A user tightens the tilt joint of a microphone mount by hand with this piece, normally to 1 N m and at most to 2 N m, which pulls the bolt with up to about 1,240 N. It turns an M5 × 35 hexagon bolt, with a head 8 mm across flats and 3.5 mm high, and bears on a round boss 11.6 mm in diameter with a 5.5 mm hole; measured from the boss's face, the shank must reach past 21.2 mm to fill the nut, but stay under 23 mm. Beside the boss the stand fitting flares out, until it stands 1.2 mm proud of the boss's face at 24.5 mm from the bolt's axis, and fingers must pass it freely. Plan for 100,000 a year.

The bolt's head is moulded into PA6-GF30, so its hexagon carries the torque and nothing can work loose. The head's underside lies 12.5 mm above the bearing face, which leaves 22.5 mm of shank, within the 21.2 to 23 mm allowed. About 2 mm of plastic surrounds the hexagon, and 2.3 mm covers it under a low dome.

Two wings measure 37 mm from tip to tip. At 1 N m, two fingers 30 mm apart press with about 33 N each. The wings start 8.5 mm above the bearing face, so they pass over the flared fitting with more than 7 mm to spare.

The hub's flat end meets the boss over about 82 mm², or 15 MPa at the highest pull. The wings are cored 7 mm deep from behind, with 1.8 mm walls, to avoid thick sections and sink marks.

The part in CadQuery (millimetres):

```python
"""Knob."""

from math import acos, cos, degrees, pi, radians, sin, tan

import cadquery as cq

DRAFT = 1
ROOT_R = 0.4
BOLT_D = 5
BOLT_L = 35
BOLT_HEAD = 3.5
HEX_AF = 8
BOLT_SUNK = 12.5
HUB_R, HUB_L, HUB_SEAM, HUB_EDGE, KNOB_H, DOME_R, KNOB_EDGE = 6.8, 8.5, 0.1, 0.5, 18.3, 25, 0.8
WING_L, WING_H, WING_CROWN_R, WING_TIP_R, WING_TAPER, WING_ROOT_R = 15.3, 17.8, 200, 2.9, 19, 1.5
WING_WALL, WING_POCKET, WING_POCKET_FROM = 1.8, 7, 7.3  # coring behind the wings

# the wing's slanted flank: direction of its normal, and its distance from the axis
FLANK_DIR = radians(90 - WING_TAPER)
TIP_CENTRE = (WING_L, WING_TIP_R - HUB_R)
FLANK_DIST = TIP_CENTRE[0] * cos(FLANK_DIR) + TIP_CENTRE[1] * sin(FLANK_DIR) + WING_TIP_R


def polar(radius, angle, centre=(0, 0)):
    return (centre[0] + radius * cos(angle), centre[1] + radius * sin(angle))


def drafted(outline, height, angle=DRAFT):
    """Prism that narrows by the draft as it rises from an outline."""
    bottom = outline(0)
    top = outline(height * tan(radians(angle))).moved(cq.Location((0, 0, height)))
    return cq.Workplane(obj=cq.Solid.makeLoft([bottom, top], True))


def make_bolt():
    return (
        cq.Workplane("XY")
        .polygon(6, HEX_AF / cos(pi / 6))
        .extrude(BOLT_HEAD)
        .union(cq.Workplane("XY").circle(BOLT_D / 2).extrude(-BOLT_L))
    )


def wing_outline(inset):
    """Hub and both wings, with rounded roots, drawn in by the inset."""
    hub_r = HUB_R - inset
    root_r = WING_ROOT_R + inset
    root_dist = HUB_R + WING_ROOT_R
    root_dir = FLANK_DIR - acos((FLANK_DIST + WING_ROOT_R) / root_dist)

    tip = polar(WING_TIP_R - inset, FLANK_DIR, TIP_CENTRE)
    flank = polar(-root_r, FLANK_DIR, polar(root_dist, root_dir))
    root = polar(hub_r, root_dir)

    wings = cq.Workplane("XY").moveTo(0, -hub_r)
    for s in (1, -1):
        wings = (
            wings.lineTo(s * WING_L, -s * hub_r)
            .tangentArcPoint((s * tip[0], s * tip[1]), relative=False)
            .lineTo(s * flank[0], s * flank[1])
            .tangentArcPoint((s * root[0], s * root[1]), relative=False)
            .tangentArcPoint((0, s * hub_r), relative=False)
        )
    return wings.close().val()


def pocket_outline(inset):
    """Pocket behind one wing, with rounded corners, drawn in by the inset."""
    corner_r = 2 * ROOT_R - inset
    corner_dist = WING_POCKET_FROM + 2 * ROOT_R
    wall = WING_WALL + 2 * ROOT_R
    flank_dir = FLANK_DIR - acos((FLANK_DIST - wall) / corner_dist)
    side_dir = -pi / 2 + acos((HUB_R - wall) / corner_dist)

    start = polar(corner_r, -pi / 2, polar(corner_dist, side_dir))
    tip = polar(WING_TIP_R - WING_WALL - inset, FLANK_DIR, TIP_CENTRE)
    flank = polar(corner_r, FLANK_DIR, polar(corner_dist, flank_dir))
    return (
        cq.Workplane("XY")
        .moveTo(*start)
        .lineTo(WING_L, start[1])
        .tangentArcPoint(tip, relative=False)
        .lineTo(*flank)
        .tangentArcPoint(polar(WING_POCKET_FROM + inset, flank_dir), relative=False)
        .tangentArcPoint(polar(WING_POCKET_FROM + inset, side_dir), relative=False)
        .tangentArcPoint(start, relative=False)
        .close()
        .val()
    )


cored = True

knob = drafted(wing_outline, KNOB_H).translate((0, 0, HUB_L))
crown = cq.Workplane("XZ", origin=(0, 0, WING_H - WING_CROWN_R)).sphere(WING_CROWN_R)
knob = knob.intersect(crown).faces("%SPHERE").edges().fillet(KNOB_EDGE)

dome = cq.Workplane("XY", origin=(0, 0, KNOB_H - DOME_R)).sphere(
    DOME_R, angle1=degrees(acos((HUB_R - KNOB_EDGE) / DOME_R)), angle2=90
)
hub = (
    cq.Workplane("XY", origin=(0, 0, HUB_L))
    .circle(HUB_R - HUB_SEAM)
    .extrude(-HUB_L, taper=DRAFT)
    .faces("<Z")
    .edges()
    .fillet(HUB_EDGE)
)
knob = knob.union(dome).union(hub)

if cored:
    pocket = drafted(pocket_outline, WING_POCKET).translate((0, 0, HUB_L))
    knob = knob.cut(pocket).cut(pocket.rotate((0, 0, 0), (0, 0, 1), 180))
    knob = knob.cut(make_bolt().translate((0, 0, BOLT_SUNK)))

result = knob
```
